We need the long side member of a tow tractor's welded frame, 240 a year. Measure y rearward from the nose and z from the floor; the outer face lies 425 mm from the centreline.

Cross walls weld to its inside at y 140–150, 580–590 and 1000–1006, the last up to about z 900. Roller rails meet it at y 611–621 and 969–979, a platform with its top at z 236 from y 1006, and a tail plate at y 1335–1355.

A 450 kg battery slides out over it at z 222, between y 595 and 995. The bumper's end needs an opening from below, y 240–366, up to z 205; a separate 10 mm bridge will be welded inside round it. A battery keeper is screwed on by two M8 at y 693, z 150 and 190. A jack must find its place at y 900. The truck stands on wheels at y 370 and 1190. Keep 70 mm clear of the floor.

Everything here lies in one plane, so I laser-cut the piece from 10 mm S235 and drill the keeper's 9 mm holes before welding.

The sill runs from z 75 to 218, which leaves 4 mm under the battery. Half the battery, 2.2 kN at y 795 between wheels at 370 and 1190, bends it with 450 Nm. A section of 143 × 10 mm then sees 13 MPa. At the jack's notch 121 mm remain, and the smaller moment there gives about the same stress.

Over the bumper's opening only 13 mm of height is left. That strip can't carry the sill, so the load goes through the welded bridge.

Behind the battery the plate rises to z 896 as a narrow post, which closes the edge of the rear wall. The post widens toward its foot and runs into the platform's edge with a 20 mm radius. The jack's notch is 22 mm deep with sloping sides, so the jack's head centres itself.

The part in build123d (millimetres):

```python
"""Side plate, drawn flat: x runs rearward from the nose, y up from the floor, and z through the thickness."""

from build123d import *

DOOR_LOCK = (693, 712)
KEEPER_SCREWS = (150, 190)
BUMPER_Z = 32
BUMPER_H = 155
STAY_RISE = 8  # half of the bumper's height adjustment
HINGE_Y = 310
BAND_LIFT = 2 * STAY_RISE
BAND_NOTCH, BAND_NOTCH_Z = (HINGE_Y - 70, HINGE_Y + 56), BUMPER_Z + BUMPER_H + BAND_LIFT + 2  # the opening's two ends along the sill, and its top, with room for the bumper's end to swing
PLATE_T, SILL_Z, SILL_TOP, PLATFORM_Z, TAIL_Y = 10, 75, 218, 236, 1355
WALL_Y = 140  # front face of the foremost cross wall
POST = [(1062, PLATFORM_Z), (1016, 600), (1012, 896)]  # rear edge of the body
JACK_Y = 900
REAR_WALL_Y = 1000
DOWN = (Align.CENTER, Align.CENTER, Align.MAX)
CLEAR = {3: 3.4, 4: 4.5, 5: 5.5, 6: 6.6, 8: 9, 10: 11, 12: 13.5, 16: 17.5}


def outline(corners, plane=Plane.XY):
    """A face through corners (u, v) or (u, v, radius)."""
    turn = sum(a[0] * b[1] - b[0] * a[1] for a, b in zip(corners, [*corners[1:], corners[0]]))
    with BuildSketch() as sketch:
        Polygon(*[tuple(c[:2]) for c in corners][::1 if turn > 0 else -1], align=None)
        for c in corners:
            if len(c) > 2 and c[2]:
                fillet(sketch.vertices().sort_by_distance((c[0], c[1], 0))[0], c[2])
    return plane * sketch.face()


def holes(places, d, plane=Plane.XY, depth=None):
    """Plain holes: right through, or to a depth below the plane."""
    with Locations(plane), Locations(*places):
        Cylinder(d / 2, depth or 3000, align=DOWN if depth else Align.CENTER, mode=Mode.SUBTRACT)


def band_notch(z, land=0):
    """Corners of the opening for the bumper's end, from a lower edge at z."""
    front, rear, top = BAND_NOTCH[0] - land, BAND_NOTCH[1] + land, BAND_NOTCH_Z + land
    return [(front, z), (front, top, 6 + land), (rear, top, 6 + land), (rear, z)]


jack = [(JACK_Y - 32, SILL_Z), (JACK_Y - 14, SILL_Z + 22, 8), (JACK_Y + 14, SILL_Z + 22, 8), (JACK_Y + 32, SILL_Z)]
with BuildPart() as plate:
    extrude(outline([(WALL_Y, SILL_Z), *band_notch(SILL_Z), *jack, (TAIL_Y, SILL_Z, 15), (TAIL_Y, PLATFORM_Z), (*POST[0], 20), *POST[1:], (REAR_WALL_Y, POST[2][1]), (REAR_WALL_Y, SILL_TOP), (WALL_Y, SILL_TOP)]), PLATE_T)
    holes([(DOOR_LOCK[0], z) for z in KEEPER_SCREWS], CLEAR[8])

result = plate.part
```
